In an artificial knee, a central link 15 mm wide swings in a fork on this pin. The fork is 30 mm wide over its outer faces, and carries a bronze bush of 10.00 mm bore and 7.4 mm length in each cheek, flush outside. The link's bore is 10 mm, with an M5 thread that points squarely at the middle of the pin. The pin must turn with the link and run in the bushes. When the wearer leans on the fully folded leg, the link loads it with about 18 kN. Sweat and a little grease are present. Each knee has two, so 600 a year.

Bending decides this one. Half of 18 kN acts on a lever of about 7.6 mm between the middle of a bush and the load in the link, giving 68 N m. On the weakest section, through the flat, that is about 800 MPa. Tempered bar would yield, so I turn the pin from stainless 420, harden it to about 50 HRC and grind it. The hard surface also suits the bronze.

It is 9.96 mm across, which gives 0.04 mm of running play, and 30 mm long, flush with the fork. Both ends have 0.5 mm chamfers so that it enters the bushes without scraping them.

A flat at the middle, 4 mm from the axis and 8 mm long, takes the point of an M5 set screw. It stops the pin from turning or creeping sideways in the link, and it is only 1 mm deep because it sits where the bending is greatest.

CAD program (CadQuery, mm):

```python
"""Pin. A set screw in the rear link bears on its flat."""

import cadquery as cq

LEAD = 0.5  # chamfers that lead a piece in
BODY_W = 30
RUNNING = 0.04  # play, taken off the shaft
PIN_D = 10
PIN_FLAT = 4  # from the axis
PIN_FLAT_W = 8

pin = (
    cq.Workplane("XY")
    .circle((PIN_D - RUNNING) / 2)
    .extrude(BODY_W)
    .faces("<Z or >Z")
    .edges()
    .chamfer(LEAD)
)
flat = cq.Workplane("XY", origin=(PIN_FLAT, 0, BODY_W / 2)).box(
    PIN_D, PIN_D, PIN_FLAT_W, centered=(False, True, True)
)

result = pin.cut(flat)
```
